Design the top end wall of an indoor switch box; 2,000 a year. It carries the handle, door latch and upper mounting rail (50 N).

Datum: x from the box's middle, y back from its front edge, z up from the wall's outer face.

- Box: side flanges with inner edges at x ±105 and tops at z −1.5; the wall slides forward over them. M5 screws at x ±111, y 34 and 126. Back at y 160; shut door at y −0.5.
- Handle neck: Ø30 at (−33, 63). Two steel stops join the underside.
- M4 clinch studs: (12, 29), (−33, 18), (−33, 110), (52.1, 17), (−72, 58), (−88.1, 23.4).
- Ø4 bracket rivets: (−89, 78), (−78.4, 75.2).
- M5 rail threads at y 141: x −79, −68.5, 33, 68.5, 79.
- Through the front: a latch at z −4.75 to −7.25, stopped at x −11.9 and 12; a tongue 16 wide at x −33, z −1.8 to −3.8.

This is a large panel with many holes at a modest volume, so it is turret-punched from 1.5 mm DC01 sheet and folded. Sheet that thin holds under two turns of an M5 thread. The five rail holes are therefore drawn into collars 1.5 mm deep, which gives 3 mm of thread.

Both lips are 12 mm deep. The rear one laps the box's back, and the door lands on the front one. The front lip ends at x ±102, 3 mm short of the side flanges, so it passes between them as the wall slides forward. A notch in this lip has its ends at x −11.9 and 12 and so stops the latch both ways. A second notch, 16.6 mm wide, passes the tongue.

The neck turns in a 30.4 mm hole. Powder coating follows the welding of the handle stops, because paint would spoil the welds.

The part in build123d (millimetres):

```python
"""Top wall."""

from math import cos, radians, sin, tan
from build123d import *

SHEET = 1.5
M5_CLEAR = 5.5
RIVET_HOLE = 4.2
COLLAR = 1.5
WIDTH = 244
DEPTH = 160
FLANGE, LIP = 17, 12  # the body's flanges and the end walls' lips
WALL_SCREWS = [(x, y) for x in (-111, 111) for y in (34, 126)]
DOOR_GAP = 0.5
DOOR_IN = -DOOR_GAP
LATCH_AT = (12, 29)
LATCH_BACK = -19
LATCH_NECK = 0
LATCH_SWING = 9
LATCH_EYE, LATCH_SPRING = (4.2, -12), 38
IN_HOLE = 0.4
ON_STUD = 2.5
SLIDE_GUIDES = (-45, 47)
TONGUE = 16
SLIDE_EAR = (-39, 38)
SLIDE_SPRING = 48
PIVOT = (-33, 63)
ON = 15
OFF = -15
PIVOT_NECK = 30
PADLOCK_RIVETS = [(-58, 0), (-47, 0)]
ARM_EAR = (0, -24)
RETURN_SPRING = 66
RAIL_SCREWS = [(x, -19) for x in (-79, -68.5, 68.5, 79)]
CARRIER_SCREWS = [*RAIL_SCREWS[:2], (33, -19)]


def turned(point, angle, about=(0, 0)):
    c, s = cos(radians(angle)), sin(radians(angle))
    return about[0] + point[0] * c - point[1] * s, about[1] + point[0] * s + point[1] * c


SLIDE_STUDS = [(PIVOT[0], PIVOT[1] + y) for y in SLIDE_GUIDES]
PULLS = [(turned((LATCH_EYE[0] + IN_HOLE, LATCH_EYE[1]), 0, LATCH_AT), 0, LATCH_SPRING),  # each spring's moving end, way and length
         (turned((SLIDE_EAR[0], SLIDE_EAR[1] + ON_STUD), 0, PIVOT), -90, SLIDE_SPRING),
         (turned(ARM_EAR, ON, PIVOT), 180 + ON, RETURN_SPRING)]
ANCHORS = [turned((length - ON_STUD, 0), way, end) for end, way, length in PULLS]
SUBTRACT = Mode.SUBTRACT


class Outline(BaseSketchObject):
    """A polygon; a third number rounds that corner."""

    def __init__(self, *corners, mode=Mode.ADD):
        face = Polygon(*[c[:2] for c in corners], align=None, mode=Mode.PRIVATE).face()
        for x, y, radius in [c for c in corners if len(c) == 3]:
            face = face.fillet_2d(radius, [face.vertices().sort_by_distance((x, y, 0))[0]])
        super().__init__(face, mode=mode)


def bent(t, *path, r=None):
    """The section of a sheet bent along this middle line, with the inner radius r, or a corner's own."""
    points = [Vector(p[:2]) for p in path]
    ways = [(b - a).normalized() for a, b in zip(points, points[1:])]
    left, right = [], []
    for corner, point, before, after in zip(path, points, ways[:1] + ways, ways + ways[-1:]):
        mitre = (before + after).rotate(Axis.Z, 90) * t / 2 / (1 + before.dot(after))
        turn, inner = before.cross(after).Z, corner[2] if len(corner) == 3 else r or t
        for side, edge in ((1, left), (-1, right)):
            x, y, _ = point + mitre * side
            edge.append((x, y) if before == after else (x, y, inner if turn * side > 0 else inner + t))
    Outline(*right, *left[::-1])


def span(x0, x1, y0, y1, mode=Mode.ADD):
    with Locations(((x0 + x1) / 2, (y0 + y1) / 2)):
        Rectangle(abs(x1 - x0), abs(y1 - y0), mode=mode)


def circles(d, *places, mode=SUBTRACT):
    with Locations(*places):
        Circle(d / 2, mode=mode)


def at_y(y):
    return Plane.XZ.offset(-y)  # faces the front


def rounds(plane, d, length, *places, taper=0, mode=Mode.ADD):
    with BuildSketch(plane) as sketch:
        circles(d, *places or [(0, 0)], mode=Mode.ADD)
    extrude(sketch.sketch, length, taper=taper, mode=mode)


def holes(plane, d, depth, *places):
    rounds(plane, d, depth, *places, mode=SUBTRACT)


def block(plane, x0, x1, y0, y1, height, taper=0, mode=Mode.ADD):
    with BuildSketch(plane) as sketch:
        span(x0, x1, y0, y1)
    extrude(sketch.sketch, height, taper=taper, mode=mode)


def collars(plane, thread, way, *places):
    """Tapped collars, drawn from the sheet's far face."""
    rounds(plane, thread + SHEET, way * (SHEET + COLLAR), *places)
    holes(plane, thread, way * (SHEET + COLLAR), *places)


def shifted(places, by):
    return [turned(place, 0, by) for place in places]


front, rear = DOOR_IN + SHEET / 2, DEPTH + SHEET / 2
swing = radians(LATCH_SWING)
latch_stop = LATCH_AT[0] + LATCH_BACK / cos(swing) - (LATCH_AT[1] - DOOR_IN) * tan(swing)
with BuildPart() as wall:
    with BuildSketch(Plane.YZ):
        bent(SHEET, (front, -LIP), (front, -SHEET / 2), (rear, -SHEET / 2), (rear, -LIP))
    extrude(amount=WIDTH / 2 - 2 * SHEET, both=True)
    block(at_y(DOOR_IN), latch_stop, LATCH_AT[0] + LATCH_NECK, -LIP, -4.2, -SHEET, mode=SUBTRACT)
    block(at_y(DOOR_IN), PIVOT[0] - TONGUE / 2 - 0.3, PIVOT[0] + TONGUE / 2 + 0.3, -LIP, 0, -3 * SHEET, mode=SUBTRACT)
    for hand in (-1, 1):  # the front lip passes between the body's flanges
        block(at_y(DOOR_IN), hand * (WIDTH / 2 - FLANGE - 3), hand * WIDTH / 2, -LIP, 0, -3 * SHEET, mode=SUBTRACT)
    holes(Plane.XY, PIVOT_NECK + 0.4, -SHEET, PIVOT)
    holes(Plane.XY, 4, -SHEET, LATCH_AT, *SLIDE_STUDS, *ANCHORS)
    holes(Plane.XY, M5_CLEAR, -SHEET, *WALL_SCREWS)
    holes(Plane.XY, RIVET_HOLE, -SHEET, *[turned(p, OFF, PIVOT) for p in PADLOCK_RIVETS])
    collars(Plane.XY, 5, -1, *shifted(CARRIER_SCREWS + RAIL_SCREWS[2:], (0, DEPTH)))

result = wall.part
```
